- Outer shell of a walking toy's left leg. The leg swings 8 degrees each way at 84 strokes a minute.
- Datum: the hip axis on the seam with the inner shell; (back, up) in mm, and out from the seam.
- Hip shaft: 3 mm, fixed, ends 4.5 out. The leg needs a bearing on it here.
- Shoe: pivots at (0, −79) on a 5.2 mm hole in a side wall whose outer face is 17.8 out. It stays level. No gap between shoe and leg may reach 5 mm.
- Guide link: 3 thick, centred 2 out, from (10.5, −4.5) to (10.5, −83.5). It must not slide outward off its shaft.
- Inner shell: screw wells at (2, −31.5) and (2, −62), dowel hole at (−9, −10).
- The hanging hand leaves 19 outward, down to −16.
- Loads: 70 N pull down on the leg, 20 N push on the shoe.
- 120,000 a year.

Closing this shell should finish the hip, the ankle and the link at once, so all three have their seats moulded in. ABS at 1.3 mm gives a stiff, tough shell.

At the hip, a boss is bored 3.1 mm for the shaft. Its mouth is chamfered 0.5 mm, so the shaft finds its way in. At the ankle, a hollow 5 mm peg stands inside a round cover 22 mm across and enters the shoe's side. A 70 N pull through the shoe puts 35 N on each side's peg, 5.5 mm from the cover's face on which it stands. That face is plain outside and 1.3 mm thick all over, so 35 N × 5.5 mm = 190 N·mm bends it at about 25 MPa, and ABS yields near 40 MPa. A ring groove 0.5 mm deep would dress it up, but would leave only 0.8 mm round the peg's foot, and about 50 MPa there. The inner shell's peg carries the other 35 N in the same way, so its designer is asked to keep that cover's face plain and 1.3 mm thick too.

A rib 14 mm below the hip stops 0.3 mm from the guide link and keeps it on its shaft. The lower edge is arched to follow the shoe, and keeps the gap over 0.4 and under 5 mm through the stride.

Two screw bosses with spigots and a 2 mm dowel line up the seam. Raised bands, 0.7 mm high, give the shin its armour.

CAD program (build123d, mm):

```python
"""Left leg outer."""

import math
from bisect import bisect
from functools import cache
from itertools import accumulate
from build123d import *

X, Y, Z = Vector(1, 0, 0), Vector(0, 1, 0), Vector(0, 0, 1)
LEFT, RIGHT = (Y, Z, X), (Y, Z, -X)
WALL = 1.3
RIB = 1.1  # at its tip
DRAFT, END_DRAFT, SHELL_DRAFT = 0.6, 1.5, 2.5  # ribs and bosses, flat ends, sculpted walls
SKIRT = 0.5  # sculpted sections run this far past the parting, and are trimmed there
LEAD_IN = 0.4  # the chamfer at the mouth of a bore
REACH = 40  # ribs, bosses and cutters are drawn this long, and end at the skin
PILOT_D, CLEAR_D, BOSS_D = 2.15, 2.9, 5.2
WELL_D, WELL_BORE = 8, 5.5
SPIGOT = 0.8  # a boss enters its well so far
SEAT = SPIGOT + WALL  # from the parting to the screw's head
DOWEL_D, DOWEL_LENGTH = 2, 2.5  # a moulded pin that lines two halves up


def next_axis(at, distance, degrees):
    return at[0] + distance * math.cos(math.radians(degrees)), at[1] + distance * math.sin(math.radians(degrees))


LEG = 79
LEG_X, FOOT_X = 32.5, 34.5  # the seam of a leg, the middle of a shoe
CRANK_DROP, THROW = 18, 2.5
LINK_AT = (10.5, -4.5)  # the guide link's pivots, behind and below hip and ankle
STRIDE = math.degrees(math.atan(THROW / CRANK_DROP))
PANEL_RISE = 0.7
THIGH = [(-39, -19.3, 17.5, 18.4, 15.3, 3), (-34, -18.7, 17.5, 15.9, 14.6, 3.1), (-28, -18.2, 17.5, 14.2, 13.2, 3.3),
         (-20, -17.7, 17.5, 14, 11.8, 3.5), (-8, -17, 17.5, 14, 9.2, 3.6), (1.5, -16.2, 17.5, 14, 7.6, 3.6)]
THIGH_TOP = (4, "flat")
THIGH_PLATE = [(-29.5, -10, 11, 16.2, 6), (-15, -10.5, 11.5, 13.4, 6), (-2.5, -9.5, 10.5, 10.6, 6)]
HIP_BLOCK, HIP_BLOCK_OUT = [(-5.6, -5.6, 2), (11, -5.6, 2), (11, 5, 2), (-5.6, 5, 2)], 6
SHIN = [(-77, -14.3, 15.4, 16.6, 19.2, 2.9), (-71, -14.6, 16.1, 16.7, 19.5, 2.8), (-65, -14.6, 17.8, 16.5, 19.3, 2.6),
        (-58, -14.5, 18.2, 15.8, 16.6, 2.6), (-51, -14.8, 17.3, 15.2, 13.6, 2.7), (-44, -15.2, 16.3, 15.2, 13.4, 2.8),
        (-36, -15, 16, 14.6, 13, 2.8)]
SHIN_BANDS = [(-46.6, -42.3), (-56.2, -47.6), (-66.8, -57.2), (-84, -67.8)]
KNEECAP, KNEECAP_HALF = [(-17, -46.3, 0.6), (-12, -46.3), (-12, -42.5), (-17, -42.5, 0.6)], 7
ANKLE_CLIP, ANKLE_CLIP_HALF = [(-17, -75), (-10, -75), (-10, -64.5), (-16.6, -64.5, 0.8)], 7.5
ANKLE_R, ANKLE_HALF, ANKLE_RIDGES = 11, 22, 16
ANKLE_GAP, ANKLE_PEG_D = 16.3, 5  # from the shoe's middle to the inside of each cover
INSTEP_ARCH = [(0, -72), (0.45, -72.4), (0.78, -74), (1, -76.6)]  # share of the way out to the ankle cover, and height
INSTEP_FALL = (-14.5, 15)  # ahead of this place the arch falls with the shoe, by so many degrees
LEG_SCREWS, LEG_DOWEL = [(2, -31.5), (2, -62)], (-9, -10)
RUN = 0.1
SHAFT_D = 3
SHAFT_HALF = 37
HUB_END = 18.4
KEY_LENGTH = 9
KEY = [(4.2, -9, 1), (4.2, 3.6, 1)]  # the lever's hub, which keys into the leg
LEVER_SCREW = (0, -5.6)
LINK_T = 3
LINK_EYE_R = 2.8
LINK_GUIDE_Z = -14
SLEEVE_PLAY = 0.35  # round the link's sleeve, in its slot in the thigh


def spot(frame, across, along, out=0):
    return frame[0] * across + frame[1] * along + frame[2] * out


def both(half):
    """The whole of a symmetric outline, from its right half."""
    return half + [(-p[0], *p[1:]) for p in reversed(half) if p[0]]


def evenly(run, steps):
    """The places, as fractional indices, that part a rising list of lengths into even steps."""
    lengths = [run[-1] * k / steps for k in range(1, steps)]
    inner = [(bisect(run, s) - 1, s) for s in lengths]
    return [0, *(i + (s - run[i]) / (run[i + 1] - run[i]) for i, s in inner), len(run) - 1]


def arch(frame, at, a0, a1, high, n, lean):
    """One section of a hump: half a superellipse with draft at its feet. n: 2 an ellipse, 4 nearly square."""
    middle, half, rise = (a0 + a1) / 2, (a1 - a0) / 2, high + SKIRT
    slope = min(math.tan(math.radians(SHELL_DRAFT)) * rise, 0.5 * half)
    fine = []
    for k in range(201):
        c, s = math.cos(k * math.pi / 200), math.sin(k * math.pi / 200) ** (2 / n) if k < 200 else 0
        out = rise * s - SKIRT
        fine.append(spot(frame, middle + (half - slope * s) * math.copysign(abs(c) ** (2 / n), c), at + out * math.tan(math.radians(lean)),
                         out))
    run = [0, *accumulate((b - a).length for a, b in zip(fine, fine[1:]))]
    points = [fine[int(place)] + (fine[math.ceil(place)] - fine[int(place)]) * (place % 1) for place in evenly(run, 12)]
    ways = [spot(frame, -slope, way * rise * math.tan(math.radians(lean)), way * rise).normalized() * (run[-1] / 12) for way in (1, -1)]
    return Wire([Edge.make_spline(points, ways, parameters=list(range(13)), scale=False), Edge.make_line(fine[-1], fine[0])])


def between(rows, at):
    """The row at a place, on smooth curves that pass through the given rows."""
    k = min(max(bisect([r[0] for r in rows], at) - 1, 0), len(rows) - 2)
    before, a, b, after = rows[max(k - 1, 0)], rows[k], rows[k + 1], rows[min(k + 2, len(rows) - 1)]
    step, row = b[0] - a[0], [at]
    t = (at - a[0]) / step
    for p, u, v, q in list(zip(before, a, b, after))[1:]:
        rise, fall = (v - p) / (b[0] - before[0]) * step, (q - u) / (after[0] - a[0]) * step
        row.append((1 + 2 * t) * (1 - t) ** 2 * u + t * (1 - t) ** 2 * rise + t * t * (3 - 2 * t) * v + t * t * (t - 1) * fall)
    return row


def closed(row, gone, depth, how):
    """A row that lies gone deep in an end which closes over depth: as a "dome", or "flat" with an edge of that radius."""
    at, a0, a1, high, *rest = row
    f = math.sqrt(1 - (0.994 * gone / depth) ** 2) if gone > 0 else 1
    side, top = ((a1 - a0) / 2 * (1 - f), high * (1 - f)) if how == "dome" else (depth * (1 - f),) * 2
    return [at, a0 + side, a1 - side, high - top, *rest]


def beyond(solid, frame, out, stop=2 * REACH):
    """What lies of a solid between out and stop, measured from the parting plane."""
    return solid.intersect(block(frame, rectangle(-250, 250, -250, 250), out, stop, 0)).solid()


def hump(rows, frame, wall=0, start=None, end=None):
    """Half of a sculpted body, standing on the parting plane of frame (across, along, out).
    Rows are (along, from, to, height, fullness) and, where sections are tilted, their lean in degrees.
    wall gives the room inside, or a larger body if it is negative. An end is cut square with draft, closed as (depth, how), or "open"."""
    first, last = rows[0][0], rows[-1][0]
    rows = [r if len(r) > 5 else (*r, END_DRAFT * (first + last - 2 * r[0]) / (last - first)) for r in rows]
    low, high = (r[0] + way * (-abs(wall) if how == "open" else wall / math.cos(math.radians(r[5])))
                 for r, way, how in ((rows[0], 1, start), (rows[-1], -1, end)))

    def row_at(share):
        at = low + (high - low) * (1 - math.cos(math.pi * share)) / 2
        row, ahead = between(rows, at), between(rows, at + 0.1)
        row[5] = between(rows, first + (last - first) * (at - low) / (high - low))[5]  # inner ends stay parallel to outer ones
        for i, way in ((1, 1), (2, -1), (3, -1)):
            row[i] += way * wall * math.hypot(1, (ahead[i] - row[i]) / 0.1)
        for how, left in ((start, at - low), (end, high - at)):
            if isinstance(how, tuple):
                row = closed(row, how[0] - wall - left, how[0] - wall, how[1])
        return row

    fine = [row_at(k / 200) for k in range(201)]
    run = [0, *accumulate(math.hypot(b[0] - a[0], max(abs(v - u) for u, v in zip(a[1:4], b[1:4]))) for a, b in zip(fine, fine[1:]))]
    count = min(3 * len(rows) - 2 + 6 * sum(isinstance(how, tuple) for how in (start, end)), 21)
    solid = Solid.make_loft([arch(frame, *row_at(place / 200)) for place in evenly(run, count - 1)])
    return beyond(solid, frame, 0)


def outline(frame, corners, out, inset=0):
    """A closed outline of corners (across, along) or (across, along, radius), moved inward by inset."""
    flat = [Vector(c[0], c[1]) for c in corners]
    hand = math.copysign(1, sum(a.cross(b).Z for a, b in zip(flat, flat[1:] + flat[:1])))
    turns = []
    for before, here, after, corner in zip(flat[-1:] + flat, flat, flat[1:] + flat[:1], corners):
        u, v = (here - before).normalized(), (after - here).normalized()
        here = here + Vector(-u.Y - v.Y, u.X + v.X) * (hand * inset / (1 + u.dot(v)))
        bend = math.atan2(u.cross(v).Z, u.dot(v))
        radius = max(corner[2] - inset * hand * math.copysign(1, bend), 0.15) if len(corner) > 2 else 0
        reach = radius * math.tan(abs(bend) / 2)
        crown = here + (v - u).normalized() * (radius / math.cos(bend / 2) - radius)
        turns.append([spot(frame, p.X, p.Y, out) for p in ((here - u * reach, crown, here + v * reach) if radius else (here,))])
    edges = []
    for turn, following in zip(turns, turns[1:] + turns[:1]):
        if len(turn) > 1:
            edges.append(Edge.make_three_point_arc(*turn))
        edges.append(Edge.make_line(turn[-1], following[0]))
    return Wire(edges)


def block(frame, corners, start, stop, draft=DRAFT, inset=0):
    """An outline extruded from start to stop; it narrows toward stop by draft degrees, or widens if that is negative."""
    if not draft:
        return Solid.extrude(Face(outline(frame, corners, start, inset)), frame[2] * (stop - start))
    taper = abs(stop - start) * math.tan(math.radians(draft))
    return Solid.make_loft([outline(frame, corners, start, inset), outline(frame, corners, stop, inset + taper)], ruled=True)


def rectangle(a0, a1, b0, b1, radius=0):
    return [(a, b, radius) if radius else (a, b) for a, b in ((a0, b0), (a1, b0), (a1, b1), (a0, b1))]


def rod(frame, at, d, start, stop, draft=0):
    """A round feature along the pull, d across at start; it narrows toward stop by draft degrees."""
    plane, length = Plane(spot(frame, *at, start), z_dir=frame[2] * (stop - start)), abs(stop - start)
    if not draft:
        return Solid.make_cylinder(d / 2, length, plane)
    return Solid.make_cone(d / 2, d / 2 - length * math.tan(math.radians(draft)), length, plane)


def lead_in(frame, at, d, face, way, size=LEAD_IN):
    """The chamfer of a bore of d whose mouth is at face; way is 1 if the bore runs on along the pull, or -1."""
    return rod(frame, at, d + 2 * size + 0.2, face - way * 0.1, face + way * (size + 0.1), 45)


def turned(frame, at, profile):
    """A body of revolution about the pull through at; profile is (radius, out) or (radius, out, corner radius)."""
    radial = (frame[0] + frame[1] * 0.3).normalized()
    face = Face(outline((radial, frame[2], frame[1]), profile, 0))
    return Solid.revolve(face, 360, Axis((0, 0, 0), frame[2])).translate(spot(frame, *at))


def cut(*solids):
    """Takes solids out of the piece that is being built."""
    add(list(solids), mode=Mode.SUBTRACT)


def relief(body, frame, *outlines, draft=END_DRAFT, inset=0):
    """What lies of a body within outlines: raised panels that follow a sculpted surface."""
    return body.intersect(Compound([block(frame, corners, -1, REACH, draft, inset) for corners in outlines])).solids()


def rib(frame, a0, a1, b0, b1, start=-1):
    """A rib that grows thicker from its tip at start to the wall that it stands on."""
    return block(frame, rectangle(a0, a1, b0, b1), start, REACH, -DRAFT)


def pilot(frame, at, start=-SPIGOT, stop=REACH + 1):
    """The hole in which a tapping screw forms its thread; its mouth is at start."""
    return rod(frame, at, PILOT_D, start - math.copysign(0.1, stop - start), stop, DRAFT)


def boss(frame, at, start=-SPIGOT):
    """A screw boss that stands on the wall, cored down to it."""
    return rod(frame, at, BOSS_D, start, REACH, -DRAFT) - pilot(frame, at, start)


def spigot(frame, at):
    """The end of a boss, which enters the other half's well and so lines the halves up."""
    return rod(frame, at, BOSS_D - 0.25, -SPIGOT, 0.5, -2) - pilot(frame, at)


def well(frame, at, start=0):
    """The outside of a sunk screw seat."""
    return rod(frame, at, WELL_D, start - 1, REACH, -DRAFT)


def well_bore(frame, at, start=0):
    """The inside of a sunk screw seat: room for the other half's spigot, the shank and the head."""
    seat, head = start + SEAT, WELL_BORE / 2
    return turned(frame, at, [(0, start - 2), (BOSS_D / 2 + 0.06, start - 2), (BOSS_D / 2 - 0.03, start + SPIGOT),
                              (CLEAR_D / 2, start + SPIGOT), (CLEAR_D / 2, seat),
                              (head, seat), (head + REACH * math.tan(math.radians(DRAFT)), seat + REACH), (0, seat + REACH)])


def ankle_reach(frame, half):
    """How far a face that lies half out from the shoe's middle stands from the leg's seam."""
    return half + frame[2].X * (FOOT_X - LEG_X)


def sleeve_slot():
    """The way that the link's sleeve sweeps in the thigh's inner wall."""
    radius, middle, r = math.hypot(*LINK_AT), math.degrees(math.atan2(LINK_AT[1], LINK_AT[0])), LINK_EYE_R + SLEEVE_PLAY
    along = r + radius * math.radians(STRIDE)
    return [(*next_axis(next_axis(LINK_AT, u * r, middle), v * along, middle + 90), r - 0.2)
            for u, v in ((-1, -1), (1, -1), (1, 1), (-1, 1))]


def leg_skin(frame, wall=0):
    """One half of the left leg: frame is LEFT for its outer half, RIGHT for the inner."""
    thigh, shin = ([(*r[:3], r[4] if frame is LEFT else r[3], r[5]) for r in rows] for rows in (THIGH, SHIN))
    top, r = ankle_reach(frame, ANKLE_HALF) - wall, ANKLE_R - wall
    # The cover's face is plain: it carries the ankle peg, and needs the full wall
    cover = turned(frame, (0, -LEG), [(0, 8), (r + 0.2, 8), (r, top, 2.5 - wall), (0, top)])
    bodies = [hump(thigh, frame, wall, end=THIGH_TOP), hump(shin, frame, wall, start="open", end="open"), cover,
              block(frame, HIP_BLOCK, 0, (HIP_BLOCK_OUT if frame is LEFT else LEG_X - HUB_END) - wall, inset=wall),
              block(frame, ANKLE_CLIP, 0, ANKLE_CLIP_HALF - wall, 2, wall)]
    if frame is LEFT:
        bodies.append(hump(THIGH_PLATE, frame, wall))
    if wall:
        return bodies
    bodies += relief(hump(shin, frame, -PANEL_RISE, start="open"), frame, *(rectangle(-30, 30, *band) for band in SHIN_BANDS), draft=DRAFT)
    ridges = [rod(frame, next_axis((0, -LEG), r - 0.3, (k + 0.5) * 360 / ANKLE_RIDGES), 2, 8, top - 2.3, 1) for k in range(ANKLE_RIDGES)]
    if frame is RIGHT:
        bodies.append(block(frame, sleeve_slot(), 0, LEG_X - HUB_END, inset=-WALL))
    return bodies + ridges + [block(frame, KNEECAP, 0, KNEECAP_HALF, 2)]


def instep_arch(frame):
    """The shin's lower edge follows the shoe: through the whole stride the gap stays between 0.4 and 5."""
    reach, top = ankle_reach(frame, ANKLE_GAP), INSTEP_ARCH[0][1]
    corners = [(-1, -110), (-1, top)] + [(share * reach, z, 6) for share, z in INSTEP_ARCH[1:]] + [(reach, -110)]
    arch = block((frame[2], Z, Y), corners, -30, 30, 0)
    return arch & arch.rotate(Axis((0, INSTEP_FALL[0], top), X), INSTEP_FALL[1])


def key_socket(more=0):
    return block(RIGHT, both(KEY), LEG_X - HUB_END - KEY_LENGTH - more, REACH, -DRAFT, 0.07 - more)


def leg_half(frame):
    ankle, gap = (0, -LEG), ankle_reach(frame, ANKLE_GAP)
    guide = FOOT_X - LEG_X + LINK_T / 2 + 0.3 if frame is LEFT else -1
    with BuildPart() as leg:
        add(leg_skin(frame))
        with BuildPart(mode=Mode.SUBTRACT):
            add(leg_skin(frame, WALL))
            cut(rib(frame, LINK_AT[0] - 4, 20, LINK_GUIDE_Z, LINK_GUIDE_Z + RIB, guide))  # keeps the guide link on its shaft
            cut(*((boss if frame is LEFT else well)(frame, at) for at in LEG_SCREWS))
            cut(rod(frame, LEG_DOWEL, DOWEL_D + (1 if frame is LEFT else 2.2), -1, REACH, -DRAFT))
            cut(key_socket(WALL) if frame is RIGHT else rod(frame, (0, 0), BOSS_D, -1, REACH, -DRAFT))
        cut(instep_arch(frame))
        tip, floor = gap - 4, ankle_reach(frame, ANKLE_HALF) - WALL
        add(turned(frame, ankle, [(1.2, tip), (ANKLE_PEG_D / 2 - 0.4, tip), (ANKLE_PEG_D / 2 - 0.04, tip + 0.4),
                                  (ANKLE_PEG_D / 2, gap - 0.3), (3.3, gap - 0.3), (3.4, floor + 0.3), (1.1, floor + 0.3)]))
        if frame is LEFT:
            add([rod(frame, LEG_DOWEL, DOWEL_D, 0.5, -DOWEL_LENGTH, 1), *(spigot(frame, at) for at in LEG_SCREWS)])
            # The hip's outer bearing
            cut(rod(frame, (0, 0), SHAFT_D + RUN, -1, SHAFT_HALF + 0.4 - LEG_X), lead_in(frame, (0, 0), SHAFT_D + RUN, 0, 1, 0.5))
        else:
            cut(rod(frame, LEG_DOWEL, DOWEL_D + 0.12, -1, 10, DRAFT), *(well_bore(frame, at) for at in LEG_SCREWS))
            cut(key_socket(), rod(frame, (0, 0), SHAFT_D + 0.8, 0, REACH), rod(frame, LEVER_SCREW, CLEAR_D, 0, REACH))
            cut(block(frame, sleeve_slot(), 2, REACH, -DRAFT))
    return leg.part


@cache
def make_left_leg_outer():
    return leg_half(LEFT)


result = make_left_leg_outer()
```
